The operator's pendant of a moulding robot rests in a cradle on a small wheeled stand, and this post joins the stand's base to the cradle. It stands on a level 3 mm steel sheet with a 20 mm vent hole on the post's axis, and carries a 90 x 130 mm steel plate whose underside is tilted 25 degrees and crosses that axis 743 mm above the sheet. Someone striking the stop button pushes with up to 70 N, 855 mm above the sheet, before the stand begins to tip. The yearly need is 200.

This is a strut with one square and one slanted end, so sawn tube is enough. I use round S235 tube, 40 x 2 mm, cut square at the foot and mitred at 25 degrees at the top. It then meets the tilted plate all round and can be welded without a filler piece. The length on the axis is 743 mm.

Taken as level, the push gives 70 x 855 = 60 N m at the foot. The tube's section modulus is 2,160 mm³, so the stress is 28 MPa. Bending at the top is about 1.3 mm, which an operator will hardly notice.

The 36 mm bore is left open over the base's vent hole, so gas can escape from the closed tube during welding and when the stand is powder coated.

The part in CadQuery (millimetres):

```python
"""Stand post."""

import math
import cadquery as cq

HEAVY = 5
STAND_TOP = 85
STAND_POST, STAND_POST_Y = (40, 2), 85
CRADLE, CRADLE_EDGE, CRADLE_TILT = (200, 262, 55), (-95, 810), 25

STAND_POST_L = (
    CRADLE_EDGE[1]
    + (STAND_POST_Y - CRADLE_EDGE[0]) * math.tan(math.radians(CRADLE_TILT))
    - (CRADLE[2] + HEAVY) / math.cos(math.radians(CRADLE_TILT))
    - STAND_TOP
)

d, wall = STAND_POST
above = (
    cq.Workplane("XY")
    .transformed(offset=(0, 0, STAND_POST_L), rotate=(CRADLE_TILT, 0, 0))
    .rect(4 * d, 4 * d)
    .extrude(2 * d)
)
post = (
    cq.Workplane("XY")
    .circle(d / 2)
    .circle(d / 2 - wall)
    .extrude(STAND_POST_L + d)
    .cut(above)
)

result = post
```
